This part closes the rear of a fan-cooled motor and carries the shaft's rear bearing. Zero is the end of the motor's shell; plus is into the motor.

- Shell: 164.40 mm bore, 168 mm outside.
- Bearing: 6204, 47 mm outside, from −7 to +7. It must slide as the shaft grows warm, pushed by a wave washer that needs 2 mm behind it. Radial load is up to 200 N.
- Shaft behind the bearing: 19.5 mm.
- Four M5 through bolts on 154 mm, at 45° to the vertical.
- Fan: turns behind −22.
- Fan hood: inside radius 90.4, rim at −7. Three M5 screws hold it at −12.5, at 0°, 120° and 240°, and air must pass between hood and motor.
- Grease enters through an M6 nipple 14° from the top (clockwise, seen from the fan), where the hood has a notch 18 mm wide for it, and leaves through an M6 valve straight below, both at −12.5.
- Coil heads begin at +34.
- 3,000 a year.

Ribs, lugs, bosses and two long grease ways would mean much machining from solid. One die casting in A380 brings nearly all of it, and aluminium also sheds the bearing's heat into the fan's air.

The body is a dish 20 mm deep with a 4 mm wall, 2 mm clear of the fan. A rabbet of 164.36 mm, 6 mm long, centres it in the shell. The bearing's bore is 47.02 mm, so the outer ring can slide, and its shoulder lies 2 mm behind the bearing for the wave washer.

Four thin ribs, 3.8 mm wide, brace the hub. Two thick ones, 11.2 mm wide, each hold a drilled grease passage of 5.1 mm, 61 mm deep. Flutes in the back keep these ribs from becoming heavy lumps that shrink badly.

Three lugs reach out to the hood and are hollow from inside for the same reason. Between them the air has a gap of 6.4 mm all round.

CAD program (CadQuery, mm):

```python
"""Rear shield. x = 0 bears on the shell's end; the hub takes the 6204 and its wave washer, and three lugs carry the hood."""

from math import cos, radians, sin, tan
import cadquery as cq

M5 = (5, 0.8)
M6 = (6, 1.0)
DIE_STOCK = 0.6
QUARTERS = (45, 135, 225, 315)
CASE_FACE = -36
BRACKET_L = 69
FACE_X = CASE_FACE - BRACKET_L
SHELL_D = 168
SHELL_T = 1.8
SHIELD_L = 33
SHELL_L = 198
SHELL_X = FACE_X - SHIELD_L
REAR_X = SHELL_X - SHELL_L
SHELL_BORE = SHELL_D - 2 * SHELL_T
RABBET_D, RABBET_L = SHELL_BORE - 0.04, 6
REAR_BEARING, REAR_SEAT = (20, 47, 14), -7    # 6204; its rear side, from the shell's end
WAVE_GAP = 2
TIE_PCD = 154
M5_HOLE = 5.5
REAR_L, REAR_WALL, REAR_BORE = 20, 4, 20.3
REAR_HUB_END, WAVE_SEAT = REAR_SEAT + REAR_BEARING[2] + 1, REAR_SEAT - WAVE_GAP
REAR_NIPPLE = (14, -12.5, 61)    # angle, x on its shield, length of its passage
NIPPLE_R, NIPPLE_SEAT_D, NIPPLE_TAP, REAR_PASSAGE_D = 83.2, 11, 7.5, 5.1
REAR_GREASE = [REAR_NIPPLE, (180, *REAR_NIPPLE[1:])]
REAR_RIB_R, REAR_RIB_L, REAR_RIB, GREASE_RIB = 53.5, 59, (3.8, 10, 1), (11.2, 9.7, 2.4)    # the ribs' middle and length; width, height and edge of each
GREASE_FLUTE = (21.5, 79, 9, 2.4)    # radii, width and depth
HOOD_X = -343
HOOD_D = 182.6
HOOD_T = 0.91
HOOD_SCREW_ANGLES = (0, 120, 240)
HOOD_FIX_X = -348.5
HOOD_TAP = 10


def across(x, way=1, r=0, angle=0):
    """The plane square to the shaft at x, at this radius and angle; its own x points away from the shaft."""
    a = radians(angle)
    return cq.Plane((x, -r * sin(a), r * cos(a)), (0, -sin(a), cos(a)), (way, 0, 0))


def outward(angle, r=0, x=0):
    """The plane that looks away from the shaft at this angle and radius."""
    a = radians(angle)
    return cq.Plane((x, -r * sin(a), r * cos(a)), (1, 0, 0), (0, -sin(a), cos(a)))


def meridian(angle):
    """The plane through the shaft at this angle; points on it are (x, radius)."""
    return cq.Plane((0, 0, 0), (1, 0, 0), (0, -cos(radians(angle)), -sin(radians(angle))))


SEAM = meridian(200)    # round castings are revolved from here, clear of their ribs and holes


def outline(points):
    """A closed sketch through (u, v) corners; a third number rounds that corner."""
    corners = [p[:2] for p in points]
    sketch = cq.Sketch().polygon(corners + corners[:1])
    for u, v, radius in (p for p in points if len(p) == 3):
        sketch = sketch.reset().vertices(cq.selectors.NearestToPointSelector((u, v, 0))).fillet(radius)
    return sketch.reset()


def turned(points):
    """A round body about the shaft, from its (x, radius) outline."""
    return cq.Workplane(SEAM).placeSketch(outline(points)).revolve(360, (0, 0, 0), (1, 0, 0))


def placed(shape, planes):
    """A copy of the shape on each of the planes."""
    return cq.Workplane(obj=cq.Compound.makeCompound([shape.val().moved(cq.Location(plane)) for plane in planes]))


def blend(casting, shape, radius):
    """Adds shape to the casting, with a fillet round its root."""
    old = cq.Compound.makeCompound(casting.edges().vals() + shape.edges().vals())

    def is_root(edge):
        return cq.Vertex.makeVertex(*edge.positionAt(0.5).toTuple()).distance(old) > 1e-3

    return casting.union(shape).edges().filter(is_root).fillet(radius)


def pad(length, width, height, draft, corner=0, edge=0):
    """A rib, boss or pocket's sand that stands on z = 0 and narrows by the draft, with rounded corners and top edges."""
    block = cq.Workplane("XY").rect(length, width).extrude(height, taper=draft)
    if corner:
        block = block.edges("not(<Z or >Z)").fillet(corner)
    if edge:
        block = block.faces(">Z").edges().fillet(edge)
    return block


def tapped(thread, depth, drill_depth=None, drill_d=None):
    """A tapped hole down -Z, with the drill's point; the core drill goes 1.5 pitches further, or to drill_depth."""
    d, pitch = thread
    core = drill_d or round(d - pitch, 1)
    end = drill_depth or depth + 1.5 * pitch
    return (
        cq.Workplane("XZ")
        .polyline([(0, 0), (d / 2, 0), (d / 2, -depth), (core / 2, -depth), (core / 2, -end), (0, -end - 0.3 * core)])
        .close()
        .revolve(360, (0, 0, 0), (0, 1, 0))
    )


def hood_lugs():
    """Three lugs for the hood, from the shell's end back, before their fronts are sloped."""
    hood, rim = HOOD_D / 2 - HOOD_T - 0.05, HOOD_X - REAR_X
    lean = tan(radians(1.1))
    lugs = placed(pad(11, 10.6, REAR_L + DIE_STOCK, 1.5),
                  [across(DIE_STOCK, -1, SHELL_D / 2 + 2.5, angle) for angle in HOOD_SCREW_ANGLES])
    return lugs.intersect(turned([(1, 0), (1, hood + (1 - rim) * lean), (-REAR_L, hood - (REAR_L + rim) * lean, 2), (-REAR_L, 0)]))


def grease_flutes():
    """Flutes in the rear shield's back keep the grease ribs and the hub's root thin."""
    inner, outer, width, depth = GREASE_FLUTE
    flute = pad(outer - inner, width, depth + 1, 10, 1.5, 1)
    return placed(flute, [across(-REAR_L - 1, 1, (inner + outer) / 2, angle) for angle, *_ in REAR_GREASE])


def rear_shield_casting():
    """A dish with a hub, ribs and the through bolts' bosses inside."""
    s, floor, top = DIE_STOCK, REAR_WALL - REAR_L, RABBET_L + DIE_STOCK
    r, rabbet, bore, hole = SHELL_D / 2, RABBET_D / 2 + s, REAR_BEARING[1] / 2 - s, REAR_BORE / 2 - s
    lugs = hood_lugs().cut(turned([(0, r - 0.3), (HOOD_X - REAR_X, HOOD_D / 2 - HOOD_T), (HOOD_X - REAR_X, HOOD_D),
                                   (2, HOOD_D), (2, r - 0.3)]))
    shield = turned([(-REAR_L, hole - 0.2), (-REAR_L, r - 0.5, 1.2), (s, r), (s, rabbet + 0.1), (top, rabbet - 0.1), (top, 79.6), (floor, 78.7, 2),
                     (floor, 27.6, 1.2), (REAR_HUB_END, 26.8, 1), (REAR_HUB_END, bore + 0.2), (WAVE_SEAT + s, bore - 0.5, 0.8), (WAVE_SEAT + s, 21.1),
                     (floor, 20.8, 1), (floor, hole + 0.1)])
    # the thick ribs carry the grease passages, with 2.5 of wall or more round the bore, and 2.1 at the M6 thread
    for angle, width, height, edge in [*[(a, *REAR_RIB) for a in QUARTERS], *[(a, *GREASE_RIB) for a, *_ in REAR_GREASE]]:
        rib = pad(REAR_RIB_L, width, height, 3.2, edge=edge)
        shield = blend(shield, placed(rib, [across(floor - 1, 1, REAR_RIB_R, angle)]), 1.2)
    boss = pad(11.4, 11.4, 1 - floor, 2.5, 4.5)
    shield = shield.union(placed(boss, [across(floor - 1, 1, TIE_PCD / 2 - 0.5, angle) for angle in QUARTERS]))
    shield = shield.union(lugs)
    core = pad(10, 8.4, top - floor - 0.5, 1.2, 2.5, 1)    # the lugs are cored from inside
    shield = shield.cut(placed(core, [across(top, -1, 77.5, angle) for angle in HOOD_SCREW_ANGLES]))
    for angle, x, _ in REAR_GREASE:    # a flat for nipple or valve, and a slot for the grease in the bearing's shoulder
        slot = pad(5, 7, WAVE_SEAT + s + 0.5 - floor, 2, 1.5, 0.8)
        shield = shield.cut(placed(slot, [across(WAVE_SEAT + s + 1, -1, 19.9, angle)]))
        flat = cq.Workplane(outward(angle, NIPPLE_R, -REAR_L)).slot2D(2 * (REAR_L + x) + NIPPLE_SEAT_D, NIPPLE_SEAT_D).extrude(2)
        shield = shield.cut(flat)
    return shield.cut(grease_flutes())


rabbet, bore, hole, hood = RABBET_D / 2, REAR_BEARING[1] / 2 + 0.01, REAR_BORE / 2, HOOD_D / 2 - HOOD_T
shield = rear_shield_casting().intersect(
    turned([(0, HOOD_D), (0, rabbet), (RABBET_L - 1, rabbet), (RABBET_L, rabbet - 0.5), (RABBET_L, 70), (REAR_HUB_END + 0.5, 70),
            (REAR_HUB_END + 0.5, bore + 1), (REAR_HUB_END - 0.5, bore), (WAVE_SEAT, bore), (WAVE_SEAT, hole),
            (-REAR_L - 1, hole), (-REAR_L - 1, HOOD_D)]))
shield = shield.cut(
    cq.Workplane(across(-REAR_L))
    .polarArray(TIE_PCD / 2, QUARTERS[0], 360, 4)
    .circle(M5_HOLE / 2)
    .extrude(REAR_L + RABBET_L)
)
shield = shield.cut(placed(tapped(M5, HOOD_TAP), [outward(a, hood, HOOD_FIX_X - REAR_X) for a in HOOD_SCREW_ANGLES]))
for angle, x, length in REAR_GREASE:
    shield = shield.cut(placed(tapped(M6, NIPPLE_TAP, length, REAR_PASSAGE_D), [outward(angle, NIPPLE_R, x)]))

result = shield
```
